A mixer's guard swings on an axle that runs across the head and tells a safety switch whether the guard is down. Positions are measured along the axle from the head's middle.

- Two plain bushes in the head's walls, 14 mm nominal bore, between 161 and 169 mm on each side.
- Outside them sit the guard's two hubs, bored 14 mm, from 169.5 to 199.5 mm, each with an M5 set screw at 178 mm.
- Inside, a switch cam bored 14 mm has an M5 set screw at 125 mm on one side. It must never slip on the axle: the switch trips after 1.5° of lift.
- The guard is welded up beforehand, so the axle goes in last, from one side, through hubs, bushes and cam.
- The hubs must not be able to come off the ends.
- Guard about 2 kg, swinging 123°; wet cleaning outside. 300 a year.

Because it is pushed in from one side through everything, the axle can have no shoulder: it is one plain diameter, 14 mm, from end to end. Bright stainless 304 bar to h9 runs in the bushes as bought, so there is nothing to turn or grind, and it stands the washing at its ends.

A set screw on a round bar can creep, and 1.5° is all the switch allows. I mill three flats, 1 mm deep and 8 mm long, all facing the same way, at 178 mm on each side and at 125 mm for the cam. They also set the cam's angle to the guard.

The axle is 399.4 mm long, so it stands 0.2 mm proud of each hub. Both ends are tapped M8, 16 mm deep. A screw and washer there clamp on the axle, not on the hub, and keep the hub from coming off.

CAD program (FreeCAD, mm):

```python
"""Guard axle."""

import FreeCAD as App
import Part
from FreeCAD import Vector

END_THREAD = 24
PIVOT_X = 270
PIVOT_Z = 764
PIVOT_L = 30
PIVOT_Y = 169.5
AXLE_D = 14
GRUB_Y = 178
CAM_FLAT = 20
CAM_T = 10
CAM_L = 24
CAM_LEVER = 19
SWITCH_W = 30
PAD_Y = 152
SWITCH_AT = (PIVOT_X + CAM_FLAT, PAD_Y - SWITCH_W / 2, PIVOT_Z + CAM_LEVER)  # the plunger's tip
CAM_Y = SWITCH_AT[1] + CAM_T / 2


def end_hole(z, d=10, depth=END_THREAD, spare=6):
    """A blind tapped hole down from z, with the rest of its core hole."""
    core = {8: 6.8, 10: 8.5}[d] / 2
    thread = Part.makeCylinder(d / 2, depth, Vector(0, 0, z - depth))
    rest = Part.makeCylinder(core, spare, Vector(0, 0, z - depth - spare))
    tip = Part.makeCone(0, core, 0.6 * core, Vector(0, 0, z - depth - spare - 0.6 * core))
    return thread.multiFuse([rest, tip])


AXLE_HALF, AXLE_FLAT, AXLE_THREAD = PIVOT_Y + PIVOT_L + 0.2, AXLE_D / 2 - 1, 16
CAM_GRUB = CAM_L - 7
AXLE_FLATS = (-GRUB_Y, CAM_GRUB - CAM_Y, GRUB_Y)

axle = Part.makeCylinder(AXLE_D / 2, 2 * AXLE_HALF, Vector(0, 0, -AXLE_HALF))  # bright bar, h9
for z in AXLE_FLATS:
    axle = axle.cut(Part.makeBox(2, AXLE_D, 8, Vector(AXLE_FLAT, -AXLE_D / 2, z - 4)))
for a in (0, 180):
    axle = axle.cut(end_hole(AXLE_HALF, 8, AXLE_THREAD).rotated(Vector(0, 0, 0), Vector(1, 0, 0), a))

result = axle
Part.show(result)
```
